Between a carriage and a robot arm stands a square welded box. Its foot plate and its top plate are given, 22 and 27 mm thick and 197 mm apart. Please design its upright sides, if possible as one repeated piece.

Measure from the arm's swivel axis. Bolts with 24 mm hexagon heads stand on the foot in two rows, 280 mm from the axis, so the box's outside should stay at 250 mm. In an emergency stop the arm tips the box with about 21 kN m. Two 60 mm square tubes that carry a cable tray are welded to one side, 205 mm left and right of its middle, and a third tube joins the neighbouring side. The plates are mild steel. Four sides to a box make 160 a year.

One piece can serve all four sides if each butts on the next. The box is 500 mm square outside, so a 16 mm plate has to be 484 mm long: its own length plus its neighbour's thickness makes the side. Height is the given 197 mm.

I laser-cut it from S235 with no holes or bevels, and fillet welds close the box.

Tipping does not set the thickness. The square tube has a section modulus of about 4.8 × 10⁶ mm³, so 21 kN m gives only 4 MPa. The local loads matter more: the tray's tubes push and pull on small patches of plate, and 16 mm takes that without stiffeners inside. It is also closer to the thick plates above and below, which helps the welds.

The part in CadQuery (millimetres):

```python
"""Riser wall. Four of them close the box, each butting on the next.

It is drawn lying flat, with the origin in the middle of its inner face: x runs along the side, y is the height.
In the box y points up, the inner face is 234 mm from the swivel axis, and the plate's middle stands 8 mm to one side."""

import cadquery as cq

RISER_BOX = 500
RISER_WALL = 16
RISER_HEIGHT = 197

result = cq.Workplane("XY").box(RISER_BOX - RISER_WALL, RISER_HEIGHT, RISER_WALL, centered=(True, True, False))
```
